Cooled oil, about 10 litres a minute, has to get from a cooler outside a gearcase to the feed port of the motor's oil ring, by way of the gear room. With the motor axis as origin and z from the gearcase's joint face, the tube passes the wall at (94, 146) and again at (0, 107), each time in a rubber grommet for 8 mm that reaches from z -39 to -29.5; it ends at z -42 in the cooler, is held by an 8 mm clip at (69.6, 128.5, -16), and enters the ring's port, which has a funnel and is 8.2 to 8.4 mm wide, down to z -61.7. It lives in hot oil and vibration, and 300,000 are made a year.

Grommets, clip and port all ask for 8 mm outside. With a 1 mm wall the bore is 6 mm, and 10 l/min runs through it at 5.9 m/s. Precision steel tube in S235 is cheap, bends well and keeps its diameter for the rubber to seal on.

Both ends run along z, so the tube drops into both grommets in one movement, and the port can slide straight over its end. Between them it crosses the gear room at z -16. The clip lies about 7 mm off the direct line between the two holes, so the run goes past it to (55, 118) and turns there toward the port.

All bends have a 12 mm radius, so one bending tool does them. At the cooler end the bend starts at z -28, which leaves the tube straight through the whole grommet. The ends are cut square and need no forming, because the grommets seal and the port has its own funnel. But the grommets' bore is 7.6 mm, 0.4 mm narrower than the tube, and sharp edges would cut the rubber on the way in. So both ends have a 0.5 mm chamfer outside, which brings the tip down to 7 mm, 0.6 mm less than the bore, and their burrs are taken off.

The part in FreeCAD (millimetres):

```python
"""Jet tube."""

import math

import FreeCAD as App
import Part
from FreeCAD import Vector

STACK_Z, PLATE, PLATES = -208, 0.35, 378
STACK_END = STACK_Z + PLATE * PLATES
RING_H = 14
FLOOR_Z = -36
PAD_Z = FLOOR_Z - 3
COOLER_OUT = (94, 146)
OIL_JET = (0, 107)
OIL_TUBE_D = 8
OIL_TUBE_Z = -16
OIL_TUBE_BEND = 12
END_CHAMFER = 0.5  # the tip enters the 7.6 mm grommets without cutting them; no burrs
JET_BEND = (55, 118)
TUBE_END = PAD_Z - 3
RING_END = STACK_END + RING_H
JET_PATH = [(*COOLER_OUT, TUBE_END), *[(*at, OIL_TUBE_Z) for at in (COOLER_OUT, JET_BEND, OIL_JET)], (*OIL_JET, RING_END)]
points = [Vector(*p) for p in JET_PATH]

# Straight runs joined by tangent bends
edges = []
start = points[0]
for before, corner, after in zip(points, points[1:], points[2:]):
    back = (before - corner).normalize()
    ahead = (after - corner).normalize()
    half = back.getAngle(ahead) / 2
    setback = OIL_TUBE_BEND / math.tan(half)
    bend_start = corner + back * setback
    bend_end = corner + ahead * setback
    bend_mid = corner + (back + ahead).normalize() * (OIL_TUBE_BEND / math.sin(half) - OIL_TUBE_BEND)
    edges.append(Part.LineSegment(start, bend_start).toShape())
    edges.append(Part.Arc(bend_start, bend_mid, bend_end).toShape())
    start = bend_end
edges.append(Part.LineSegment(start, points[-1]).toShape())
path = Part.Wire(edges)

outer, bore = [
    path.makePipeShell([Part.Wire(Part.makeCircle(radius, points[0]))], True, False)
    for radius in (OIL_TUBE_D / 2, OIL_TUBE_D / 2 - 1)
]
tube = outer.cut(bore)

# Chamfer the outer edge of both ends
ends = [edge for face in tube.Faces if isinstance(face.Surface, Part.Plane) for edge in face.OuterWire.Edges]
tube = tube.makeChamfer(END_CHAMFER, ends)

result = tube
Part.show(result)
```
